In a driverless pallet truck the steered drive hangs in a slewing ring, and this gear turns it while carrying the drive motor on top. Its underside sits on the ring's inner race: bore 115 mm, twelve M8 screws on a 139 mm circle that run on into the gearbox below. The motor's face is 42 mm above that seat, with a 110 mm pilot and four M8 screws on a 145 mm circle; its shaft coupling, 36 mm across, passes through the middle. A 20-tooth pinion of module 2 runs at 143 mm centres. The surrounding deck has a 192 mm hole and stands 13 mm above the seat. Steering torque peaks at 480 N m. A fixed block, 40 mm wide, must stop the motion at ±95°, and a switch at 108 mm radius must find straight ahead. 200 a year, indoors.

The centre distance fixes the teeth: 2 × 143 / 2 − 20 = 123. At 480 N m the tooth force is 480 / 0.123 = 3.9 kN. On a 25 mm face that bends the teeth by about 3,900 / (25 × 2 × 0.45) = 173 MPa, comfortable for 42CrMo4.

The blank is turned so that both pilots share one axis, then hobbed, drilled and tapped. The lower 17 mm is a 160 mm hub that drops through the deck's hole. The 250 mm toothed rim starts above it and clears the deck by 4 mm.

The twelve screw heads are sunk 9 mm, because the motor's flange comes over them. The motor gets its own threads, 17 mm deep. Two M10 holes at 105 mm radius take screws whose heads meet the block at ±95°. A blind hole of 12 mm, 5 deep, gives the switch its mark.

The model, in build123d:

```python
"""Ring gear."""

import math
from build123d import *

CLEAR = {3: 3.4, 4: 4.5, 5: 5.5, 6: 6.6, 8: 9, 10: 11}  # screw holes
PITCH = {3: 0.5, 4: 0.7, 5: 0.8, 6: 1, 8: 1.25, 10: 1.5, 12: 1, 18: 1, 22: 1.5}  # M12 and up are fine threads
SIDES = (-1, 1)  # both ways from a middle line
SLEW_D = 115
SLEW_INNER_PCD = 139
SLEW_HOLES = 12
MODULE = 2
RING_TEETH = 123
BACKLASH = 0.2
RING_HUB_D, RING_HUB, RING_FACE, RING_BORE, RING_PILOT, RING_SINK, RING_RECESS, RING_TAPPED = 160, 17, 25, 70, 3, 9, 6, 17
MOTOR_PILOT = 110
MOTOR_PCD = 145
STEER_STOP = 95
STOP_SCREW_R = 105
BLOCK_HALF = 20
HOME_R = 108
HOME_HOLE = (12, 5)


def outline(*corners):
    """A flat face through corners (x, y), or (x, y, radius) where the corner is round."""
    spots, ends = [Vector(*c[:2]) for c in corners], []
    for k, corner in enumerate(corners):
        here, r = spots[k], corner[2] if len(corner) > 2 else 0
        back, on = (spots[k - 1] - here).normalized(), (spots[(k + 1) % len(spots)] - here).normalized()
        half = math.radians(back.get_angle(on)) / 2
        run = r / math.tan(half)
        ends.append((here + back * run, here + (back + on).normalized() * (r / math.sin(half) - r) if r else None, here + on * run))
    return joined_up(ends)


def joined_up(arcs):
    edges = []
    for (start, middle, end), following in zip(arcs, arcs[1:] + arcs[:1]):
        if middle is not None:
            edges.append(Edge.make_three_point_arc(start, middle, end))
        if (following[0] - end).length > 1e-6:
            edges.append(Edge.make_line(end, following[0]))
    return Face(Wire(edges))


def ring(pcd, count, start=0, centre=(0, 0)):
    turns = [math.radians(start + 360 * k / count) for k in range(count)]
    return [(centre[0] + pcd / 2 * math.cos(a), centre[1] + pcd / 2 * math.sin(a)) for a in turns]


def round_body(*corners, axis=Plane.XZ):
    """A turned body from its half section (radius, height)."""
    with BuildPart() as body:
        with BuildSketch(axis):
            add(outline(*corners))
        revolve(axis=Axis(axis.origin, axis.y_dir))
    return body.part


def blind_thread(d, tapped, drilled):
    """The room of a tapped hole under z = 0, with the drill's point."""
    core = round(d - PITCH[d] + 0.01, 1) / 2
    return round_body((0, 0), (0, -drilled - 0.6 * core), (core, -drilled), (core, -tapped), (d / 2, -tapped), (d / 2, 0))


def gear_face(teeth, turn=0):
    """Involute teeth of 20 degrees, with one tooth on +x."""
    pitch, angle = MODULE * teeth / 2, math.radians(20)
    base, tip, root = pitch * math.cos(angle), pitch + MODULE, pitch - 1.25 * MODULE
    involute = lambda r: math.tan(a := math.acos(min(base / r, 1))) - a
    half = lambda r: (math.pi * MODULE / 2 - BACKLASH) / 2 / pitch + involute(pitch) - involute(r)
    spot = lambda r, a: Vector(r * math.cos(a), r * math.sin(a))
    low, edges = max(base, root), []
    flank = (low, (low + tip) / 2, tip)
    for k in range(teeth):
        mid, step = math.radians(turn) + math.tau * k / teeth, math.tau / teeth
        for way in SIDES:
            edges.append(Edge.make_three_point_arc(*(spot(r, mid + way * half(r)) for r in flank)))
            if low > root:
                edges.append(Edge.make_line(spot(root, mid + way * half(low)), spot(low, mid + way * half(low))))
        edges.append(Edge.make_three_point_arc(*(spot(tip, mid + way * half(tip)) for way in (-1, 0, 1))))
        edges.append(Edge.make_three_point_arc(*(spot(root, mid + a) for a in (half(low), step / 2, step - half(low)))))
    return Face(Wire(edges))


def ring_gear_section():
    top, tip, pilot = RING_HUB + RING_FACE, MODULE * (RING_TEETH + 2) / 2, SLEW_D / 2 - 0.02
    return [(RING_BORE / 2, -RING_PILOT), (pilot - 0.5, -RING_PILOT), (pilot, 0.5 - RING_PILOT), (pilot, 0), (RING_HUB_D / 2, 0), (RING_HUB_D / 2, RING_HUB), (tip, RING_HUB), (tip, top),
            (MOTOR_PILOT / 2 + 0.5, top), (MOTOR_PILOT / 2 + 0.02, top - 0.5), (MOTOR_PILOT / 2 + 0.02, top - RING_RECESS), (RING_BORE / 2, top - RING_RECESS)]


def stop_screw_holes():
    turn = math.radians(STEER_STOP) + math.asin((BLOCK_HALF + CAP_HEAD[10][0] / 2) / STOP_SCREW_R)
    return [(STOP_SCREW_R * math.cos(turn), s * STOP_SCREW_R * math.sin(turn)) for s in SIDES]


CAP_HEAD = {3: (5.5, 2.5), 4: (7, 3), 5: (8.5, 4), 6: (10, 5), 8: (13, 6), 10: (16, 8), 12: (18, 10)}  # ISO 4762: head, key

top = RING_HUB + RING_FACE
with BuildPart() as gear:
    add(round_body(*ring_gear_section()))
    with BuildSketch(Plane.XY.offset(-RING_PILOT)):
        add(gear_face(RING_TEETH))
    extrude(amount=top + RING_PILOT, mode=Mode.INTERSECT)
    with Locations(*[(*p, top) for p in ring(SLEW_INNER_PCD, SLEW_HOLES)]):
        CounterBoreHole(CLEAR[8] / 2, 7, RING_SINK)
    with Locations(*[(*p, top) for p in ring(MOTOR_PCD, 4, 45)]):
        add(blind_thread(8, RING_TAPPED, RING_TAPPED + 4), mode=Mode.SUBTRACT)
    with Locations(*[(*p, top) for p in stop_screw_holes()]):
        Hole(10 / 2)
    with Locations((HOME_R, 0, top)):
        Hole(HOME_HOLE[0] / 2, depth=HOME_HOLE[1])

result = gear.part
```
